Two packs of springs cross on a finger splint of a rehabilitation glove, one above the other, and this piece keeps them apart. Below it is an open trough, 9.4 mm wide between 1.2 mm walls, in which the lower pack slides. From 10.5 to 13.5 mm behind the datum, the centre of the post above, shoulders narrow the trough to 6.8 mm and rise beside the piece. From 1.25 mm ahead of the datum the trough flares evenly, to 12.4 mm wide at 4.3 mm ahead. The upper pack, 7.5 mm wide and 1.29 mm high, slides on top of it under that post, whose foot is 20.6 x 8.6 mm with a tongue 7.5 mm wide and 0.8 mm deep. Two M2.5 screws, 7.2 mm to either side, pass through into the splint. To lock the finger, a screw in the post presses the upper pack down at the datum with 200 N, and the lower pack must stay free. Fifty are needed a year.

Under the locking screw this is a short beam across the trough. Its plate is 3 mm thick. If only the 8.6 mm under the post carried the load, on free ends, the front 3.05 mm, over the flare, would count as 2 mm, since stiffness falls with the cube of the span. That leaves 7.6 mm: the moment would be 200 x 9.4 / 4 = 470 N mm and the stress 470 / (7.6 x 3² / 6) = 41 MPa. PLA bears about 45 MPa along its strands, so the cover is printed flat with the strands spanning the trough. That also gives both packs a smooth face to slide on.

Beside the upper pack the piece rises to the post's foot. The channel between is 8 mm wide and 2.39 mm deep: 0.8 for the tongue, 1.29 for the pack and 0.3 of play. Behind the post the plate is 11.8 mm wide, as wide as the trough with its walls. It ends in a nose 6.4 mm wide, which fits between the shoulders with 0.2 mm a side and covers the mouth. The screw holes are 2.8 mm.

CAD program (CadQuery, mm):

```python
"""Third finger's cover. X points to the fingertip; the origin is on the finger's middle joint, 16.5 mm ahead of the datum and 16.28 mm below the piece."""

import cadquery as cq

CLEAR_D = 2.8
LEAD_IN = 0.3
LEAF_W = 7.5
FILM = 0.04  # room between two leaves; bare steel would bind in the short guides, so each carries a clear PTFE film
PACKS = KNUCKLE_PACK, FINGER_PACK = [(count, 0.15) for count in (8, 7)]  # thin leaves bear a long preload; fewer of them lift less
KNUCKLE_H, FINGER_H = (count * (thick + FILM) - FILM for count, thick in PACKS)
CHANNEL_W, SLIDE_PLAY = LEAF_W + 0.5, 0.3
POST_L = 8.6
BASE_R = 3
TONGUE_H = 0.8
SLIM_BASE, SLIM_SCREWS = 20.6, 7.2
SLIDING_FINGER = TONGUE_H + FINGER_H + SLIDE_PLAY
SEAT_FLARE = 3
GUIDE_Z, GUIDE_W, GUIDE_WALL, MOUTH_W = 14.5, 9.4, 1.2, 6.8
GUIDE_STOP = 27
GUIDE_MOUTH = 30
COVER_Z, COVER_T, COVER_PLAY = GUIDE_Z + KNUCKLE_H + SLIDE_PLAY, 3, 0.2
SEAT_Z = COVER_Z + COVER_T + SLIDING_FINGER  # the underside of the post's foot, above the finger's axis
THIRD_POST = 16.5
SEAT_REACH = POST_L / 2 + SEAT_FLARE

nose, half = MOUTH_W / 2 - COVER_PLAY, GUIDE_W / 2 + GUIDE_WALL


def plate(length, width, radius):
    """A plate forward to the post's middle, with its rear corners rounded."""
    return (
        cq.Workplane("XY", origin=(-THIRD_POST, 0, COVER_Z))
        .box(length, width, COVER_T, centered=(False, True, False))
        .translate((-length, 0, 0))
        .edges("|Z and <X")
        .fillet(radius)
    )


foot = (
    cq.Workplane("XY", origin=(-THIRD_POST, 0, COVER_Z))
    .rect(POST_L, SLIM_BASE)
    .extrude(SEAT_Z - COVER_Z)
    .edges("|Z")
    .fillet(BASE_R)
)

# A way for leaves
channel = (
    cq.Workplane("XY", origin=(-THIRD_POST, 0, SEAT_Z - SLIDING_FINGER))
    .rect(2 * SEAT_REACH, CHANNEL_W)
    .extrude(SLIDING_FINGER)
)

part = (
    foot
    .union(plate(GUIDE_MOUTH - THIRD_POST, 2 * nose, 1))
    .union(plate(GUIDE_STOP - COVER_PLAY - THIRD_POST, 2 * half, LEAD_IN))
    .cut(channel)
)

# Screw holes, with their lead-in
result = (
    part.copyWorkplane(cq.Workplane("XY", origin=(-THIRD_POST, 0, SEAT_Z)))
    .pushPoints([(0, -SLIM_SCREWS), (0, SLIM_SCREWS)])
    .cskHole(CLEAR_D, CLEAR_D + 2 * LEAD_IN, 90)
)
```
